On a cutting carriage, the torch's upright column slides on a piece fixed to the end of a cross bar. Datum: the column's screw axis at bar height. x runs rearward, y toward the carriage, z up; mm.

- Bar end: 13.96 diameter, 18 long, axis at x -7, z 0, shoulder at y 41. It has a flat facing -x at y 27.5, and a 4.1 cross hole along x at y 34.
- Column: male dovetail, 60 degrees, 23 wide at its back, y 19, and 3 deep. It travels 60.
- Behind it lies a loose 1.52 strip that takes up play, pressed at two heights.
- A bronze nut with a 7.03 stem along y sits at z 29.
- Load: 100 N down, up to 59 behind the bar's axis.
- The bar joint must neither turn nor pull off, yet come apart by hand tools.
- 500 yearly.

All the tools can enter along two axes, x and y, so I mill this from a 6061 block: outline and bores from the back, the dovetail way from the front.

The way runs the full 61 mm height. Its floor is at y 20.7, which leaves room for the strip. Two M4 set screws press that, 9 mm above and below the nut. The nut's stem is pressed into a reamed 7 mm hole.

The bar enters a 14 mm bore 19 mm deep, which stops 1.3 mm short of the way. An M6 thread takes a wing screw on the bar's flat, and an M4 bolt, threaded through the bracket's rear wall, crosses the bar. The load twists the joint with 100 x 0.059 = 5.9 N m. The front wall has no hole for the bolt, so if the bolt alone stops the turning, it is sheared on one side only, 7 mm from the bar's axis: 5.9 / 0.007 = 840 N, about 96 MPa. A class 8.8 bolt bears over three times that. About 6 mm of metal stands around the bore's front and underside.

CAD program (OpenSCAD, mm):

```openscad
// Slide bracket.

$fn = 96;
eps = 0.01;

// Rotations that turn +z to the way of a hole
PX = [0, 90, 0];
NX = [0, -90, 0];
PY = [-90, 0, 0];
NY = [90, 0, 0];

TORCH_Y = -154;
BAR_SHOULDER = -113;
BAR_SPIGOT = 14;
COLUMN_X = 7;
COLUMN_BACK = 19;
DOVETAIL_HALF = 11.5;
DOVETAIL_DEPTH = 3;
DOVETAIL_ANGLE = 60;
SLIDE_PLAY = 0.01;
NUT_Z = 29;
BRACKET_BACK = BAR_SHOULDER - TORCH_Y;
GIB_SCREWS = [NUT_Z - 9, NUT_Z + 9];
WAY_FLOOR = COLUMN_BACK + 1.7;
// Corners (x, z, radius)
SLIDE_BRACKET = [[-16.5, 48, 6], [-16.5, 10, 7], [-20, 5, 4], [-20, -5, 4],
                 [-15, -13, 5], [17.5, -13, 6], [17.5, 48, 6]];
WING_Y = 27.5;
KEEPER_Y = 34;
NUT_SCREW_Y = 28;

function xy(c) = [c[0], c[1]];
function unit(v) = v / norm(v);

// The arc that rounds corner p, between its neighbours before and after.
function arc(p, before, after, r, steps = 24) =
    let (a = unit(before - p),
         b = unit(after - p),
         half = acos(a * b) / 2,
         centre = p + unit(a + b) * r / sin(half),
         start = p + a * r / tan(half) - centre,
         from = atan2(start[1], start[0]),
         sweep = sign(b[0] * a[1] - b[1] * a[0]) * (180 - 2 * half))
    [for (i = [0:steps])
        centre + r * [cos(from + sweep * i / steps), sin(from + sweep * i / steps)]];

// A face from counterclockwise corners (x, y, radius).
module outline(corners) {
    n = len(corners);
    polygon([for (k = [0:n - 1])
        each arc(xy(corners[k]), xy(corners[(k + n - 1) % n]),
                 xy(corners[(k + 1) % n]), corners[k][2])]);
}

// Extrudes a side view from y0 to y1.
module across(y0, y1) {
    translate([0, y1, 0])
        rotate([90, 0, 0])
            linear_extrude(y1 - y0)
                children();
}

// A hole from its mouth. Kinds: drill, ream, bore, tap.
// Threads stand at their major diameter; sink is the diameter of a 90 degree lead-in.
module hole(kind, d, at, way, depth, through = false, sink = 0) {
    translate(at) rotate(way) {
        translate([0, 0, -eps])
            cylinder(d = d, h = depth + eps + (through ? eps : 0));
        if (sink > 0)
            translate([0, 0, -eps])
                cylinder(d1 = sink + 2 * eps, d2 = d, h = (sink - d) / 2 + eps);
        if (kind == "drill" && !through)
            translate([0, 0, depth])
                cylinder(d1 = d, d2 = 0, h = 0.3 * d);
    }
}

module slide_bracket_holes() {
    hole("ream", 7, [0, BRACKET_BACK, NUT_Z], NY, BRACKET_BACK - WAY_FLOOR, through = true);
    for (z = GIB_SCREWS) {
        hole("tap", 4, [0, BRACKET_BACK, z], NY, 10, through = true);
        hole("drill", 4.5, [0, WAY_FLOOR, z], PY, 10.5);
    }
    hole("drill", 3.2, [17.5, NUT_SCREW_Y, NUT_Z], NX, 6);
    hole("tap", 3, [11.5, NUT_SCREW_Y, NUT_Z], NX, 8.5, through = true);
    hole("bore", BAR_SPIGOT, [-COLUMN_X, BRACKET_BACK, 0], NY, 19, sink = BAR_SPIGOT + 0.8);
    hole("tap", 6, [-20, WING_Y, 0], PX, 7, through = true);
    hole("tap", 4, [17.5, KEEPER_Y, 0], NX, 18, through = true);
}

// The column's dovetail in plan, or its way.
module dovetail(play = 0, back = COLUMN_BACK) {
    slope = 1 / tan(DOVETAIL_ANGLE);
    front = COLUMN_BACK - DOVETAIL_DEPTH;
    x0 = DOVETAIL_HALF + play + (front - COLUMN_BACK) * slope;
    x1 = DOVETAIL_HALF + play + (back - COLUMN_BACK) * slope;
    polygon([[x0, front], [x1, back], [-x1, back], [-x0, front]]);
}

difference() {
    across(COLUMN_BACK - DOVETAIL_DEPTH + 0.3, BRACKET_BACK)
        outline(SLIDE_BRACKET);
    translate([0, 0, -20])
        linear_extrude(70)
            dovetail(SLIDE_PLAY, WAY_FLOOR);
    slide_bracket_holes();
}
```
